The base bolts a bench vise to the bench and carries its body, nut and sliding jaw. Positions are from its centre, forward being toward the user.

- Bench: two M8 bolts, 85 mm apart across the vise; the bench edge is 60 mm ahead.
- Slide: a channel 40 mm wide with 8 mm walls runs fore and aft on top. It presses down with 6.3 kN, best taken about 50 mm ahead.
- Body: two feet, 40.3 mm apart inside and 58 outside, from 29 mm ahead to 40 behind. Their soles, of weldable steel, lie 5 mm below the slide's running surface; the joint is permanent.
- Nut: a round-ended key, 59.8 x 17.8 mm, centred 5 mm behind, with its sole 8 mm below the running surface. It pulls forward with 11.9 kN.
- Nut screw: M6 x 16 socket head, from below, 26 mm behind; at most 12 mm may enter the nut.
- 4,000 a year.

Everything here is flat and the feet get welded on, so I cut a disc from S235 plate and mill it from both sides. At 110 mm across it stays behind the bench edge and leaves 7.5 mm of rim outside the 10 mm bolt holes.

The slide needs a running surface 5 mm above the feet. I leave a raised strip 40.2 mm wide, which also locates the feet with 0.1 mm of play. It runs to a 106 mm circle, so its front end supports the slide's walls 49 to 52 mm ahead of centre.

The key's pocket is 60 x 18 mm and 8 deep, with round ends that a cutter leaves anyway. With 14 mm of disc and 5 of strip, 11 mm remain under it. The nut screw's head sinks 6.5 mm into the underside, which leaves 4.5 mm to clamp on and puts 11.5 mm of screw into the nut.

The part in CadQuery (millimetres):

```python
"""Base, centred on the origin, x forward. BASE_X, NUT_X, KEY_X and HOLD_X count from where the vise's jaws meet."""

import cadquery as cq

BASE_D, BASE_T, BASE_X, BASE_EDGE = 110, 14, -33, 1.5
RUNWAY_D, RUNWAY_T, FOOT_PLAY = 106, 5, 0.1  # raised strip: carries the slide, holds the body's feet apart
BOLT_D, BOLT_SPAN = 10, 85  # ISO 273 coarse holes for M8 bench bolts
SLIDE_W = 40
SLIDE_PLAY = 0.3
NUT_X = -8
KEY_L = 60
KEY_W = 18
KEY_T = 8
HOLD_CLEAR_D, HOLD_SINK_D, HOLD_SINK_T = 6.6, 11, 6.5  # the nut screw's hole, sunk from below
TUNNEL_W = SLIDE_W + SLIDE_PLAY
RUNWAY_W, RUNWAY_Z = TUNNEL_W - FOOT_PLAY, BASE_T + RUNWAY_T
KEY_X, HOLD_X = NUT_X - KEY_L / 2, NUT_X - KEY_L + KEY_W / 2

runway = (
    cq.Workplane("XY")
    .circle(RUNWAY_D / 2)
    .extrude(RUNWAY_Z)
    .intersect(cq.Workplane("XY").box(BASE_D, RUNWAY_W, RUNWAY_Z, centered=(True, True, False)))
)

base = (
    cq.Workplane("XY")
    .circle(BASE_D / 2)
    .extrude(BASE_T)
    .faces(">Z")
    .edges()
    .fillet(BASE_EDGE)
    .union(runway)
)
base = base.faces(">Z").workplane(origin=(0, 0, 0)).rarray(1, BOLT_SPAN, 1, 2).hole(BOLT_D)
base = (  # pocket for the nut
    base.faces(">Z")
    .workplane(origin=(KEY_X - BASE_X, 0, 0))
    .slot2D(KEY_L, KEY_W)
    .cutBlind(-KEY_T)
)
base = (
    base.faces("<Z")
    .workplane(origin=(HOLD_X - BASE_X, 0, 0))
    .cboreHole(HOLD_CLEAR_D, HOLD_SINK_D, HOLD_SINK_T)
)

result = base
```
